A formed plastic cover, 3 mm thick, closes the right front lobe of a robot's skirt. It needs a frame in its rim that places it, holds it and carries a speaker. x runs along the upright seam plane, z up from the floor.
- Cover's rim: x -73 to 198, up to z 208, following the skirt's curve.
- Skirt wall behind the seam: 7 mm holes at (-46, 84), (168, 84) and (56, 193).
- Floor plate: 4 mm thick, top at z 36, 4.5 mm holes at x -29 and 155, 6 beyond the seam; M4 screws from below.
- A fixed wheel, top at z 100, crosses the seam from x 82 to 149.
- Speaker: behind the seam plane at (63, 140), 70 mm cone opening, four screws on an 86 mm circle.
- Removed for service. 100 a year.

The rim is curved in two directions and everything fastens to it, so I print the frame in PA12: no tool, and pegs, lugs and bosses come in one piece.

It is an 11 mm deep slice of the lobe, set 3.2 mm inside the skin: the cover's wall and 0.2 mm for glue. An arch of 90 mm radius lets the wheel through. Its side stands at x 153, only 4 mm from the wheel, since the rim needs the rest; the lug beside it comes nearer still, to about 2.5 mm.

Three 6 mm pegs with tapered tips enter the 7 mm holes and place the cover. Two lugs, 11 mm thick and 20 high, stand on the floor plate and take melted-in M4 inserts, so no screw shows.

Above z 102, clear of the wheel, a 3 mm web closes the arch. It has a 70 mm opening and four bosses for the speaker, which thus comes off with the cover.

The part in FreeCAD (millimetres):

```python
"""Right cap frame."""

import math

import FreeCAD as App
import Part
from FreeCAD import Vector

WALL, GLUE = 3, 0.2
BASE_Y = 3
BASE_LOW = 36
RING_HALF = (113, 105)
BASE_PLAN = [(-90, 282), (-70, 265), (-48, 222), (-25, 200), (0, 234), (22, 302), (45, 339), (68, 310), (90, 276)]
BASE_ROWS = [(36, 0.91, -3), (60, 0.974, -1), (90, 1, 0), (125, 0.965, -1), (160, 0.865, -1), (200, 0.69, 0), (245, 0.45, 0), (295, 0.22, 0), (345, 0.07, 0), (398, 0, 0)]
FRONT_SEAM = 248
FRONT_SEAM_ANGLE = 25
FRONT_ARCH = (63, 94, 90)
CAP_PEGS = {"front": [(-46, 84), (168, 84), (56, 193)]}
PEG_D, FRAME_T, LUG, LUG_OUT = 6, 11, (11, 20), (2, 6)  # a lug's diameter and height; its place beside the arch and beyond the seam
SPEAKER_AT = (63, 140)
SPEAKER_CUT = 70
SPEAKER_PCD = 86
FRONT_OMNI = (100, 38)
OMNI_GAP = 2
X, Y, Z = Vector(1, 0, 0), Vector(0, 1, 0), Vector(0, 0, 1)
SIDES = (1, -1)


def circle_of(radius, *angles):
    return [(radius * math.cos(math.radians(a)), radius * math.sin(math.radians(a))) for a in angles]


def discs(d, points, height):
    return [Part.makeCylinder(d / 2, height, Vector(x, y, 0)) for x, y in points]


def smooth(knots, rows, level_ends=False):
    """A cubic spline through rows of numbers at the knots: gives the row at any place between them."""
    count, steps = len(knots), [b - a for a, b in zip(knots, knots[1:])]
    rates = [[(v - u) / h for u, v in zip(a, b)] for a, b, h in zip(rows, rows[1:], steps)]
    slopes = [[0.0] * len(rows[0]) for _ in knots]
    for _ in range(60):
        for k in range(1, count - 1):
            g, h = steps[k - 1], steps[k]
            slopes[k] = [(h * (3 * p - a) + g * (3 * q - b)) / (2 * (g + h)) for p, q, a, b in zip(rates[k - 1], rates[k], slopes[k - 1], slopes[k + 1])]
        if not level_ends:
            slopes[0] = [(3 * p - b) / 2 for p, b in zip(rates[0], slopes[1])]
            slopes[-1] = [(3 * p - a) / 2 for p, a in zip(rates[-1], slopes[-2])]

    def row(s):
        k = min(max(sum(knot <= s for knot in knots) - 1, 0), count - 2)
        t, h = (s - knots[k]) / steps[k], steps[k]
        return [(1 + 2 * t) * (1 - t) ** 2 * a + t * (1 - t) ** 2 * h * p + t * t * (3 - 2 * t) * b + t * t * (t - 1) * h * q for a, b, p, q in zip(rows[k], rows[k + 1], slopes[k], slopes[k + 1])]
    return row


def loop(points):
    curve = Part.BSplineCurve()
    curve.interpolate(Points=points, PeriodicFlag=True, Parameters=[float(k) for k in range(len(points) + 1)])
    return Part.Wire([curve.toShape()])


base_plan = smooth([a for a, _ in BASE_PLAN], [[r] for _, r in BASE_PLAN], level_ends=True)
base_share = smooth([row[0] for row in BASE_ROWS], [row[1:] for row in BASE_ROWS])


def base_radius(z, angle, inset=0):
    """From the base's upright axis to its skin, less a wall."""
    if inset:
        r = base_radius(z, angle)
        rise, turn = base_radius(z + 0.5, angle) - base_radius(z - 0.5, angle), math.degrees(base_radius(z, angle + 0.5) - base_radius(z, angle - 0.5)) / r
        return r - inset * math.hypot(1, rise, turn)
    t = math.asin(math.sin(math.radians(angle)))
    ring, (share, swell) = 1 / math.hypot(math.cos(t) / RING_HALF[0], math.sin(t) / RING_HALF[1]), base_share(z)
    return ring + share * (base_plan(math.degrees(t))[0] - ring) + swell


def base_point(z, angle, inset=0):
    r = base_radius(z, angle, inset)
    return Vector(r * math.cos(math.radians(angle)), BASE_Y + r * math.sin(math.radians(angle)), z)


def base_outline(z, inset):
    return loop([base_point(z, -26 + 7.5 * k, inset) for k in range(48)])


def base_body(inset, low, high):
    count = round((high - low) / 18)
    return Part.makeLoft([base_outline(low + (high - low) * k / count, inset) for k in range(count + 1)], True, False, False, 8)


def seam(angle, distance):
    """The upright plane that cuts a cap off the base: its z points out of the lobe, its y up."""
    (x, y), = circle_of(distance, angle)
    return App.Placement(Vector(x, BASE_Y + y, 0), App.Rotation(Z, angle + 90) * App.Rotation(X, 90))


def arch(x, top, half):
    low = BASE_LOW - 12
    left, right = Vector(x - half, top, -20), Vector(x + half, top, -20)
    curve = Part.Arc(left, Vector(x, top + half, -20), right).toShape()
    sides = Part.makePolygon([right, Vector(x + half, low, -20), Vector(x - half, low, -20), left])
    return Part.Face(Part.Wire([curve] + sides.Edges)).extrude(Vector(0, 0, 40))


SPEAKER_SCREWS = [(SPEAKER_AT[0] + x, SPEAKER_AT[1] + z) for x, z in circle_of(SPEAKER_PCD / 2, 45, 135, 225, 315)]


def lug_screws(x, _, half):
    return [(x + side * (half + LUG_OUT[0]), BASE_LOW) for side in SIDES]


def cap_frame(place, opening, pegs):
    """Bonded into a cap's rim. Three pegs enter the base shell, and two lugs are screwed to the chassis from below"""
    body = base_body(WALL + GLUE, BASE_LOW + 6, 290).transformed(place.inverse().toMatrix())
    frame = body.common(Part.makeBox(1000, 1000, FRAME_T, Vector(-500, -500, 0)))
    frame = frame.cut(arch(*opening))
    added, holes = [], []
    for x, low in lug_screws(*opening):
        added.append(Part.makeCylinder(LUG[0] / 2, LUG[1], Vector(x, low, LUG_OUT[1]), Y))
        holes.append(Part.makeCylinder(5 / 2, 9, Vector(x, low, LUG_OUT[1]), Y))
    for x, y in pegs:
        tip = Part.makeCone(PEG_D / 2 - 1, PEG_D / 2, 2, Vector(x, y, -8))
        added.append(tip.fuse(Part.makeCylinder(PEG_D / 2, 7, Vector(x, y, -6))))
    return frame.multiFuse(added).cut(holes).removeSplitter()


def make_right_cap_frame():
    """Its web, above the front wheel, carries the speaker, which comes off with the cap."""
    frame = cap_frame(seam(FRONT_SEAM_ANGLE, FRONT_SEAM), FRONT_ARCH, CAP_PEGS["front"])
    x, y, half = FRONT_ARCH
    web = Part.makeCylinder(half + 2, WALL, Vector(x, y, 0))
    web = web.common(Part.makeBox(400, 200, WALL, Vector(x - 200, FRONT_OMNI[0] + OMNI_GAP, 0)))
    web = web.cut(discs(SPEAKER_CUT, [SPEAKER_AT], WALL))
    frame = frame.multiFuse([web] + discs(9, SPEAKER_SCREWS, FRAME_T))
    return frame.cut(discs(2.8, SPEAKER_SCREWS, FRAME_T)).removeSplitter()


result = make_right_cap_frame()
Part.show(result)
```
